Inside the welded steel bracket that carries a robot arm, a corrugated conduit comes up from below and has to be held.

Datum is the conduit's axis at the middle of its clamp. The bracket's 10 mm steel top plate has its underside 48 mm above. The bought clamp has a flat back 24 mm behind the axis, with M4 threads at ±22.5 mm. Just above the clamp an 8 mm vacuum hose leaves the conduit and bends backward to a storage loop behind this part; it must not rub or kink.

Somebody will pull on the conduit one day, so allow 100 N in any direction. The bracket is powder-coated as a whole. We make 300 a year.

The hose has to pass straight through the place where the support hangs, so the rib is an upright U: two legs welded to the top plate and a crossbar behind the clamp. The opening is 42 mm wide and 36 mm high, ample for an 8 mm hose on a bend.

It is laser-cut from 6 mm S235, which welds to the steel plate and needs no bending. The crossbar is 22 mm high and has two 4.5 mm holes at ±22.5 mm for the clamp's M4 screws. The legs are 9 mm wide.

The worst pull slants back and down, and bends the legs across the plate's thickness. The weld's middle lies 48 mm above the datum and 27 mm behind it, which makes a lever of 55 mm: 100 N x 55 mm on two legs of 9 x 6 mm gives 51 MPa at the weld, a little over a fifth of yield. Inside corners have a 5 mm radius, as the legs bend there.

CAD program (build123d, mm):

```python
"""Bracket rib, drawn lying flat.

y is the height above the clamp's middle; z runs forward from the rib's rear face, 30 mm behind the conduit's axis.
"""

from build123d import *

BASE_Z = 1000
BRACKET_TOP_T = 10
RIB_T = 6
CONDUIT_AT = (5, 0, 942)


def outline(corners):
    """A face whose corners (x, y, radius) are rounded."""
    with BuildSketch() as sketch:
        with BuildLine():
            Polyline([c[:2] for c in corners], close=True)
        make_face()
        for corner in corners:
            if len(corner) > 2:
                fillet(sketch.vertices().sort_by_distance((*corner[:2], 0))[0], corner[2])
    return sketch.sketch


def pierced(sketch, holes):
    """A flat outline with round holes (x, y, d)."""
    with BuildSketch() as flat:
        add(sketch)
        for x, y, d in holes:
            with Locations((x, y)):
                Circle(d / 2, mode=Mode.SUBTRACT)
    return flat.sketch


def bracket_rib_outline():
    """Hangs from the top plate and carries the conduit's clamp."""
    top = BASE_Z - BRACKET_TOP_T - CONDUIT_AT[2]
    plate = outline([(-30, -10, 3), (30, -10, 3), (30, top), (21, top), (21, 12, 5), (-21, 12, 5), (-21, top), (-30, top)])
    return pierced(plate, [(x, 0, 4.5) for x in CLAMP_SCREWS])


CLAMP_SCREWS = (-22.5, 22.5)
sketch = bracket_rib_outline()
z0 = 0
z1 = RIB_T
plane = Plane.XY

with BuildPart() as body:
    with BuildSketch(plane.offset(z0)):
        add(sketch)
    extrude(amount=z1 - z0)

result = body.part
```
